192 million a year are needed of a small vessel that holds one PCR sample, 96 to a polycarbonate frame. Datum: the vessel's axis, z 0 at the frame's top face.

- Holds 200 µL; free of DNA and nucleases.
- Frame hole: 6.4 mm at z 0, widening 1° a side down to z -2.4. The lowest 0.4 mm is 7.2 mm wide, with four 1.2 mm round pockets centred on its edge, on the diagonals. Neighbours stand 9 mm away.
- Heating pocket: 17° included, 5.7 mm across at its mouth, z -5. Wall lag 2 s at most, samples up to 98 °C.
- A bench lies at z -15.8 and must not be touched.
- Closed by flat adhesive film, or by a 3 mm plug made for a 5.5 mm bore.
- Loads: 10 N down, 12 N up; 2.1 N down from a lid at 105 °C.
- Fluorescence is read from above.

Polypropylene suits the sample and fills thin walls; white throws light back up. At this number, inserting loose vessels costs too much, so each is injected straight into its hole.

It hardly bonds to polycarbonate, so it locks like a rivet. An 8.0 mm rim above takes the push. The shoulder that fills the wide end of the hole takes the pull, at about 12 N / 7 mm² = 1.7 MPa. Cooling draws the two together. The waist shrinks 0.05 mm a side off its hole, and the four keys keep it centred.

The cone follows the pocket with a 0.25 mm wall. The thickest heated place, about 0.33 mm, lags 0.33² / 0.09 = 1.2 s.

The bore is 15 mm deep and holds about 234 µL; the tip ends 0.8 mm above the bench. Its top 4.8 mm has only 1° of draft, for the plug. The rim stands 0.3 mm proud and gives film a flat ring 0.6 mm wide. A dimple in the tip sinks the gate mark.

CAD program (FreeCAD, mm):

```python
"""Well. The origin lies on the axis, level with the top of the deck."""

import FreeCAD as App
import Part
from FreeCAD import Vector
from math import cos, pi, radians, sin, tan

DECK = 2.4  # round the wells: it carries a piercing tip at a middle well, and clears the top of a cycler block
POCKET_DRAFT = 5  # on the shoulder, keys and rim
HOLE_D, HOLE_DRAFT = 6.4, 1  # at the top of the deck
RIM_D, RIM_H, RIM_R = 8.0, 0.3, 0.15  # its flat top takes the sealing film
MOUTH_D, MOUTH_R = 5.5, 0.5  # leads in and takes the plugs of 0.2 mL cap strips
NECK_DRAFT = 1
WELL_DEPTH = 15
CONE_D, CONE_H, CONE_ANGLE = 6.0, 11, 17
TIP_R = 1.1
CONE_WALL, FLOOR, FLOOR_R = 0.25, 0.3, 1.0
TIP_DIMPLE_D, TIP_DIMPLE_H = 0.6, 0.05  # sinks the mark of the well's valve gate
SHOULDER_D, SHOULDER_H = 7.2, 0.4  # sunk in the deck's underside; it and the rim shrink onto the deck
KEYS, KEY_D = 4, 1.2  # on the shoulder's diagonals; they keep the shrunk well centred and from turning
TIP_Z = RIM_H - WELL_DEPTH - FLOOR  # from the top of the deck


def well_lock():
    """What a well fills of the deck: its waist, and its shoulder with the keys. The origin is the well's."""
    waist = Part.makeCone(HOLE_D / 2 + DECK * tan(radians(HOLE_DRAFT)), HOLE_D / 2, DECK, Vector(0, 0, -DECK))
    shoulder_r, key_r, narrowing = SHOULDER_D / 2, KEY_D / 2, SHOULDER_H * tan(radians(POCKET_DRAFT))
    shoulder = Part.makeCone(shoulder_r, shoulder_r - narrowing, SHOULDER_H, Vector(0, 0, -DECK))
    # On the -x side, so that the key's seam lies inside the shoulder
    key = Part.makeCone(key_r, key_r - narrowing, SHOULDER_H, Vector(-shoulder_r, 0, -DECK))
    keys = [key.rotated(Vector(0, 0, 0), Vector(0, 0, 1), 45 + i * 360 / KEYS) for i in range(KEYS)]
    return waist.multiFuse([shoulder] + keys).removeSplitter()


lean = radians(CONE_ANGLE / 2)
floor_z, cone_z = TIP_Z + FLOOR, TIP_Z + CONE_H
neck_slope = tan(radians(NECK_DRAFT))


def cone(z, wall=0):
    return CONE_D / 2 + (z - cone_z) * tan(lean) - wall / cos(lean), z


def revolved(points, z, radius, wall=0):
    """Revolve a section: an arc from the flat at z into the cone, then the points, back to the arc."""
    centre_x, centre_z = cone(z + radius, wall + radius)
    start, middle, end = [
        Vector(centre_x + radius * cos(a), 0, centre_z + radius * sin(a))
        for a in (-pi / 2, -(pi / 2 + lean) / 2, -lean)
    ]
    lines = Part.makePolygon([end] + [Vector(x, 0, z) for x, z in points] + [start])
    section = Part.Wire([Part.Arc(start, middle, end).toShape()] + lines.Edges)
    return Part.Face(section).revolve(Vector(0, 0, 0), Vector(0, 0, 1), 360)


def top_edges(shape):
    return [e for e in shape.Edges if e.CenterOfMass.z > RIM_H - 0.001]


# Where the neck's bore runs into the inside of the cone
neck_z = RIM_H - (cone(RIM_H, CONE_WALL)[0] - MOUTH_D / 2) / (tan(lean) - neck_slope)

# Cone and neck, with the gate's dimple in the tip
well = revolved(
    [
        cone(cone_z), (CONE_D / 2 - (DECK + cone_z) * neck_slope, -DECK), (0, -DECK),
        (0, TIP_Z + TIP_DIMPLE_H), (TIP_DIMPLE_D / 2 - TIP_DIMPLE_H, TIP_Z + TIP_DIMPLE_H), (TIP_DIMPLE_D / 2, TIP_Z),
    ],
    TIP_Z, TIP_R,
)
# Rim
rim = Part.makeCone(RIM_D / 2, RIM_D / 2 - RIM_H * tan(radians(POCKET_DRAFT)), RIM_H)
# Waist, shoulder and keys
well = well.multiFuse([well_lock(), rim]).removeSplitter()
# Bore
bore = revolved(
    [cone(neck_z, CONE_WALL), (MOUTH_D / 2, RIM_H), (0, RIM_H), (0, floor_z)],
    floor_z, FLOOR_R, CONE_WALL,
)
well = well.cut(bore).removeSplitter()
mouth = min(top_edges(well), key=lambda e: e.Length)
well = well.makeFillet(MOUTH_R, [mouth])
outer = max(top_edges(well), key=lambda e: e.Length)
well = well.makeFillet(RIM_R, [outer])

result = well
Part.show(result)
```
